Four times in each tug, a short 12 mm journal must turn in a bearing that stands on a flat steel plate. Two of these bearings let the drive unit rock by 3°, and two carry a lifting lever. One design should serve all four.

- Journal axis: parallel to the plate and 18 mm above it.
- Bush: flanged plastic, 14 mm outside, 15 mm long with its 1 mm flange, pressed in from one side.
- The plate has two M6 threads, 28 mm apart across the axis and centred under it. They go right through its 6.35 mm at the thinner place.
- Worst load, with the tyres skidding: 1,700 N across the journal, up or down, and 720 N along it against the flange.
- Another plate moves above: nothing may stand higher than 34 mm.
- 800 a year, for dusty indoor use.

One small block with a cross bore meets all four places. It is cut from 15.875 × 31.75 mm bar of 6061-T6, 44 mm long, so four of its faces need no machining. The bore and bolt holes are then milled.

The bar's thickness supports the bush's full 14 mm seat. The load on the bush is 1,700 / (12 × 15) = 9.4 MPa, which acetal bears at slow swings.

The 14 mm bore lies 18 mm up, with a 0.5 mm lead-in on the side where the bush enters. Two 6.6 mm holes stand 28 mm apart. Their counterbores, 10.5 mm wide and 8 mm deep, sink the screw heads below the top, so nothing exceeds 31.75 mm. About 3.5 mm of metal stays between counterbore and bush.

The 720 N along the axis tips the block with 13 N m. Over half its thickness that is about 820 N in each M6 screw. An upward 1,700 N adds 850 N, and the sum is well within the screw's preload.

The model, in OpenSCAD:

```openscad
// Pivot block. It stands on z = 0; its bore runs along y.

$fn = 96;

CLEAR_6 = 6.6;  // M6 clearance hole, ISO 273
COUNTERBORE = 10.5;
BLOCK_L = 44;
BLOCK_T = 15.875;
BLOCK_H = 31.75;
BLOCK_AXIS = 18;
BLOCK_HOLES = 28;
BLOCK_SINK = 8;
PIVOT_OD = 14;  // housing bore
CHAMFER = 0.5;
eps = 0.01;

module pair(x, y) {
    for (side = [1, -1])
        translate([side * x, y, 0])
            children();
}

// Cylinder along z, from low to high.
module boss(d, low, high) {
    translate([0, 0, low])
        cylinder(d = d, h = high - low);
}

module block() {
    difference() {
        translate([-BLOCK_L / 2, -BLOCK_T / 2, 0])
            cube([BLOCK_L, BLOCK_T, BLOCK_H]);

        // Pivot bore, chamfered at its -y end
        translate([0, 0, BLOCK_AXIS])
            rotate([90, 0, 0]) {
                boss(PIVOT_OD, -BLOCK_T, BLOCK_T);
                translate([0, 0, BLOCK_T / 2 - CHAMFER - eps])
                    cylinder(r1 = PIVOT_OD / 2 - eps,
                             r2 = PIVOT_OD / 2 + CHAMFER + eps,
                             h = CHAMFER + 2 * eps);
            }

        // Counterbored screw holes
        pair(BLOCK_HOLES / 2, 0) {
            boss(CLEAR_6, -eps, BLOCK_H + eps);
            boss(COUNTERBORE, BLOCK_H - BLOCK_SINK, BLOCK_H + eps);
        }
    }
}

block();
```
